A 45 x 45 x 2 mm aluminium tube stands 736 mm high on the foot plate of a robot's camera mast and guides the sliding upper mast. This part surrounds it from the foot plate upward, must at least double its bending stiffness over the lower 500 mm, and offers flat faces 50 mm apart, between which two brackets clamp from 115 to 195 mm up. The foot sees 40 N m, nuts stand out of the inner tube 726 mm up, rain must not collect between the two, and the yearly need is 60.

Standard 50 x 50 x 2 mm tube of 6063-T6 gives the clamping faces as it comes, so the piece only has to be sawn. Its 46 mm inside slips over the inner tube with 0.5 mm a side.

The stiffness follows from the sections: (50⁴ - 46⁴) / 12 = 148,000 mm⁴ beside the inner tube's 106,000. Together that is 2.4 times the inner tube alone, but only if the two bear on each other at this tube's mouth. With the gap left open they don't: with 40 N m all along it, the inner tube alone bends 40,000 × 560² / (2 × 70,000 × 106,000) = 0.85 mm there, so up to 24 N m it only crosses the 0.5 mm gap, and its stiffness isn't doubled. So before the mouth is sealed, aluminium shims, 40 mm wide, 20 mm deep and 0.5 mm thick, or as thick as the tubes' tolerances leave room for, are pushed in tight on all four sides, just below the edge. They are set in epoxy, so that they can't work loose and drop down the gap. The two tubes then bend together, by 40,000 × 560² / (2 × 70,000 × 254,000) = 0.35 mm at the mouth. If this tube took the whole 40 N m, it would see 40,000 / 5,900 = 7 MPa.

I cut it to 560 mm, which covers the stretch that needs stiffening and stays well below the nuts. It is welded to the foot, and a bead of sealant closes its mouth against rain. Hands pass that mouth, so its outer edge is brushed back by 0.3 mm.

The part in build123d (millimetres):

```python
"""Mast socket. Heights count from the ground; the top of the foot plate is at 310. Shims in its mouth bear on the inner tube."""

import math
from build123d import *

CUT = Mode.SUBTRACT
EDGE_BREAK = 0.3  # brushed onto pieces that are too large to tumble
MAST_TUBES = (50, 45, 34)
MAST_WALL = 2
MAST_TOPS = (870, 1046, 1237)
MAST_FOOT_Z = 310


def outline(plane, *corners):
    """A polygon of (x, y), or (x, y, corner radius)."""
    plain, bends = [Vector(*c[:2]) for c in corners], []
    for k, corner in enumerate(corners):
        a, b = ((n - plain[k]).normalized() for n in (plain[k - 1], plain[(k + 1) % len(plain)]))
        radius, half = (corner[2] if len(corner) > 2 else 0), math.radians(a.get_angle(b)) / 2
        bends.append((plain[k] + a * radius / math.tan(half), plain[k] + (a + b).normalized() * (radius / math.sin(half) - radius), plain[k] + b * radius / math.tan(half)))
    return closed(plane, bends)


def closed(plane, bends):
    with BuildSketch(plane, mode=Mode.PRIVATE) as sketch:
        with BuildLine():
            for k, (start, middle, end) in enumerate(bends):
                Line(bends[k - 1][2], start)
                if (end - start).length > 1e-6:
                    ThreePointArc(start, middle, end)
        make_face()
    return sketch.sketch


def square_tube(plane, size, wall, length, radius):
    half = size / 2
    extrude(outline(plane, *[(x * half, y * half, radius) for x, y in ((-1, -1), (1, -1), (1, 1), (-1, 1))]), length, plane.z_dir)
    extrude(outline(plane, *[(x * (half - wall), y * (half - wall)) for x, y in ((-1, -1), (1, -1), (1, 1), (-1, 1))]), length, plane.z_dir, mode=CUT)


with BuildPart() as tube:
    square_tube(Plane.XY.offset(MAST_FOOT_Z), MAST_TUBES[0], MAST_WALL, MAST_TOPS[0] - MAST_FOOT_Z, MAST_WALL)
    chamfer(tube.faces().sort_by(Axis.Z)[-1].outer_wire().edges(), EDGE_BREAK)

result = tube.part
```
